Turning a screw by hand raises and lowers a mower's cutting unit. This part turns that rotation into travel.

- Screw: stainless steel, M10 x 1.5, upright and fixed in height.
- It sits in a glass-filled nylon collar, in a bore of 14 mm that is 16 mm deep and open below. A lip with a 10.6 mm hole closes the top.
- The boss round that bore is 20 mm across.
- It carries 20 N of weight plus some 50 N of seal drag, and must not turn in the collar.
- At the lowest setting it lands on a bronze washer, 16 mm outside. A user may then still apply 1.5 Nm, which presses it down with up to 1.5 kN.
- Rarely greased.
- Yearly need: 2,000.

Stainless on stainless would gall without grease, so the thread is in brass C360, which also turns and taps quickly. The piece is made from 18 mm bar in one chucking, and the bar's own surface stays as the flange.

The body is 16 mm long, to fill the collar's bore, and 14.08 mm over its knurl, so it presses in and grips. The full 1.5 Nm is only 214 N at that radius, spread over the whole knurled length. The upper end is bevelled by 0.5 mm to start it straight.

Below the collar stands a flange of 18 x 3 mm. It lifts the collar from underneath, so the knurl doesn't carry the weight. It is also the lower stop: 1.5 kN on the washer's ring is about 12 MPa, metal on metal. The thread runs through all 19 mm.

The model, in build123d:

```python
"""Height nut."""

import math
from build123d import *

LEAD_D = 10
COLLAR_H = 18
COLLAR_LIP = 2
NUT_H, NUT_D, NUT_FLANGE_D, NUT_FLANGE = COLLAR_H - COLLAR_LIP, 14, 18, 3


def outline(corners, plane=Plane.XY):
    """A closed wire through corners (u, v) or (u, v, radius)."""
    points, bends = [Vector(c[0], c[1]) for c in corners], []
    for k, (point, corner) in enumerate(zip(points, corners)):
        back, on = (points[k - 1] - point).normalized(), (points[(k + 1) % len(points)] - point).normalized()
        radius, half = corner[2] if len(corner) > 2 else 0, math.radians(back.get_angle(on)) / 2
        reach = radius / math.tan(half)
        bends.append([point + back * reach, point + (back + on).normalized() * (radius / math.sin(half) - radius), point + on * reach] if radius else [point])
    bends, edges = [[plane.from_local_coords(p) for p in bend] for bend in bends], []
    for bend, following in zip(bends, bends[1:] + bends[:1]):
        edges += [Edge.make_three_point_arc(*bend)] if len(bend) > 1 else []
        edges.append(Edge.make_line(bend[-1], following[0]))
    return Wire(edges)


def turned(profile):
    """A profile (r, z), revolved about z."""
    return Solid.revolve(Face(outline(profile, Plane.XZ)), 360, Axis.Z)


with BuildPart() as nut:
    add(turned([(LEAD_D / 2, -NUT_FLANGE), (NUT_FLANGE_D / 2, -NUT_FLANGE), (NUT_FLANGE_D / 2, 0), (NUT_D / 2 + 0.04, 0), (NUT_D / 2 + 0.04, NUT_H - 0.5), (NUT_D / 2 - 0.46, NUT_H),
                (LEAD_D / 2, NUT_H)]))

result = nut.part
```
